On each side of a walking toy, the middle leg has to lift its foot, swing it forward and set it down again, driven only by a crank. The leg turns on an M3 crank pin that circles the crank axis at 12.5 mm radius. A fixed M3 screw, 36 mm above that axis, must guide its upper part without ever stopping the crank. At the lowest point of the circle the sole should be 64 mm below the axis. The foot carries about 1.7 N, and with the motor stalled the pin pushes with about 9 N. Along the screws there is 3.2 mm of room. Dry indoor floors, bright colour, 3,000 pieces a year.

A slot on the fixed screw turns the pin's circle into a step. As the pin goes round, the leg slides and rocks by asin(12.5/36) = 20° each way, and the foot lifts by 25 mm.

The distance from pin to guide runs from 36 − 12.5 = 23.5 mm to 36 + 12.5 = 48.5 mm. The slot spans 16.5 to 63 mm from the pin hole, so the 3 mm screw keeps 5.5 mm from one end and 13 mm from the other and never acts as a stop. It is 3.5 mm wide, for free sliding. The sole lies 64 − 12.5 = 51.5 mm below the pin hole.

I laser cut the leg from 3 mm red-faced MDF, 120.5 mm long and 15.5 mm wide, which leaves 6 mm of board on each side of the slot. With the foot held and the pin at its lowest, the pin-hole section sees 9 × 51.5 × 48.5 / 100 = 225 N mm, or 225 / 119 mm³ = 1.9 MPa. The foot is an 8 mm radius arc, so it rolls as the leg rocks.

The model, in CadQuery:

```python
"""Middle leg. The crank pin is the origin; the guide slot lies along +x."""

import math
import cadquery as cq

BOARD = 3
RUN_HOLE = 3.3
LEG_WIDTH = 15.5
MIDDLE_TOP, MIDDLE_FOOT = 69, 51.5  # from the crank pin
SLOT_FROM, SLOT_TO, SLOT_WIDTH = 16.5, 63, 3.5
FOOT_RADIUS = 8


def strip(start, end, width, radius):
    """A bar along x from start to end, each end closed by an arc."""
    rise = radius - math.sqrt(radius**2 - width**2 / 4)
    return (
        cq.Workplane("XY")
        .moveTo(end - rise, -width / 2)
        .threePointArc((end, 0), (end - rise, width / 2))
        .lineTo(start + rise, width / 2)
        .threePointArc((start, 0), (start + rise, -width / 2))
        .close()
    )


leg = (
    strip(-MIDDLE_FOOT, MIDDLE_TOP, LEG_WIDTH, FOOT_RADIUS)
    .moveTo(0, 0)
    .circle(RUN_HOLE / 2)
    .moveTo((SLOT_FROM + SLOT_TO) / 2, 0)
    .slot2D(SLOT_TO - SLOT_FROM, SLOT_WIDTH)
    .extrude(BOARD)
)

result = leg
```
